A hot graphite wafer carrier rests on this part, which joins it to a water-cooled steel shaft in a reactor chamber. Heights count from the shaft's shoulder.

1. Shaft: shoulder 39 mm wide; pilot 27.99 mm up to 14; thread M24 x 1.5 from 17 to 41; stub 20 mm up to 55, with a locking flat at 49, 9 mm from the axis.
2. Carrier: 6 kg; bore tapering at 30° included from 19 mm over 15 mm; narrow end at 240.
3. Tightened to 40 N m, and secured against unscrewing when the drive brakes. A base plate with a 60 mm hole surrounds it up to 37, so tools must reach it above that.
4. Carrier 1,100 °C; no more than 300 W may reach the shaft.
5. 1,500 rpm; the seat must run true.
6. Vacuum, hydrogen, ammonia; no trapped gas.
7. 200 a year.

At 1,100 °C in hydrogen I choose molybdenum, turned from wrought bar without welds. Pilot bore and end face are ground in one holding. The taper is at the other end, so it is ground after them, with the spindle screwed onto an arbor that copies the shaft's pilot, shoulder and thread; so the seat runs true.

The foot is 39 mm like the shaft's shoulder. From 79.5 mm up it narrows to a 19 mm stem, blended with a 12 mm radius because molybdenum dislikes notches. The stem's 283 mm² over 115 mm passes about 270 W for 1,000 K at 110 W/m K; cone and foot in series lower that. At 39 mm over all 225 mm it would be about 580 W.

The 28 mm pilot bore leads to the M24 thread. An M6 set screw at 49 mm bears on the shaft's flat, and a 4.2 mm hole at 70 mm takes a pin spanner; both lie above the base plate. The M24 thread stops at any angle, and the flat spans only a seventh of a turn, so an M6 hole drilled beforehand would miss it on about six spindles in seven. Each spindle is therefore first tightened to 40 N m on its own bare shaft, still without the M6 hole, but with its end face and the shaft's shoulder already ground, as 0.05 mm taken off either one later would shift the stop by 12°; the hole is marked in line with the flat, then drilled and tapped with the spindle off again. As the spindle hides the flat, I ask the shaft's designer for a line 3 mm long on the rim of the shoulder, in line with it. The screw's point is 4 mm wide and the flat 8.7 mm, so later tightenings may end 12° away and the screw still locks. Spindle and shaft stay a pair and carry the same number; a spare spindle needs its hole placed on that shaft. The model shows the M6 hole in line with the other two, but its angle differs from piece to piece. The socket is 60 mm deep, and a 2 mm hole at 58 mm vents the space over the stub. The tip has a 5 mm hollow, 18 mm deep.

The model, in CadQuery:

```python
"""Spindle."""

from math import dist, radians, tan
import cadquery as cq

M6 = (6, 1)
NOSE_THREAD = (24, 1.5)
SPINDLE_Z = -3
PILOT_D = 28
PILOT_L = 14
LOCK_Z = -52
SPINDLE_D, STEM_D, CONE_START, CONE_END, BLEND_R = 39, 19, 79.5, 110, 12
SPINDLE_L, TIP_L, TIP_ANGLE, HOLLOW_D, HOLLOW_L = 240, 15, 15, 5, 18  # the carrier's seat, too steep to wedge
TIP_D = STEM_D - 2 * TIP_L * tan(radians(TIP_ANGLE))
SOCKET_TAP, SOCKET_L, VENT_HOLE_Z, VENT_HOLE_D = 44, 60, 58, 2
SET_SCREW_Z = SPINDLE_Z - LOCK_Z  # this hole's angle is marked on the spindle's own shaft, after a first tightening
HOOK_Z, HOOK_D, HOOK_L = 70, 4.2, 5  # for a pin spanner DIN 1810 B 40-42, tightened to 40 N m


def corners(profile):
    """The profile's points, with its chamfers cut."""
    points = []
    for k, (d, z, *cut) in enumerate(profile):
        if not cut:
            points.append((d, z))
            continue
        for d1, z1, *_ in (profile[k - 1], profile[(k + 1) % len(profile)]):
            share = cut[0] / dist((d / 2, z), (d1 / 2, z1))
            points.append((d + (d1 - d) * share, z + (z1 - z) * share))
    return points


def tap_drill(thread):
    return round(thread[0] - thread[1], 2)


SPINDLE = [(PILOT_D, 0, 0.8), (SPINDLE_D, 0, 0.3), (SPINDLE_D, CONE_START), (STEM_D, CONE_END), (STEM_D, SPINDLE_L - TIP_L),
           (TIP_D, SPINDLE_L, 0.8),
           (HOLLOW_D, SPINDLE_L, 1), (HOLLOW_D, SPINDLE_L - HOLLOW_L), (0, SPINDLE_L - HOLLOW_L),
           (0, SOCKET_L), (tap_drill(NOSE_THREAD), SOCKET_L), (tap_drill(NOSE_THREAD), SOCKET_TAP),
           (NOSE_THREAD[0], SOCKET_TAP), (NOSE_THREAD[0], PILOT_L + 1), (PILOT_D, PILOT_L + 1)]

spindle = (
    cq.Workplane("XZ")
    .polyline([(d / 2, z) for d, z in corners(SPINDLE)])
    .close()
    .revolve(360, (0, 0, 0), (0, 1, 0))
)
spindle = (
    spindle.edges("%CIRCLE")
    .filter(lambda e: abs(e.Center().z - CONE_END) < 1e-3)
    .fillet(BLEND_R)
)

for d, z, depth in (
    (M6[0], SET_SCREW_Z, SPINDLE_D / 2),
    (VENT_HOLE_D, VENT_HOLE_Z, SPINDLE_D / 2),
    (HOOK_D, HOOK_Z, HOOK_L),
):
    spindle = spindle.cut(
        cq.Workplane("YZ", origin=(SPINDLE_D / 2, 0, z)).circle(d / 2).extrude(-depth)
    )

result = spindle
```
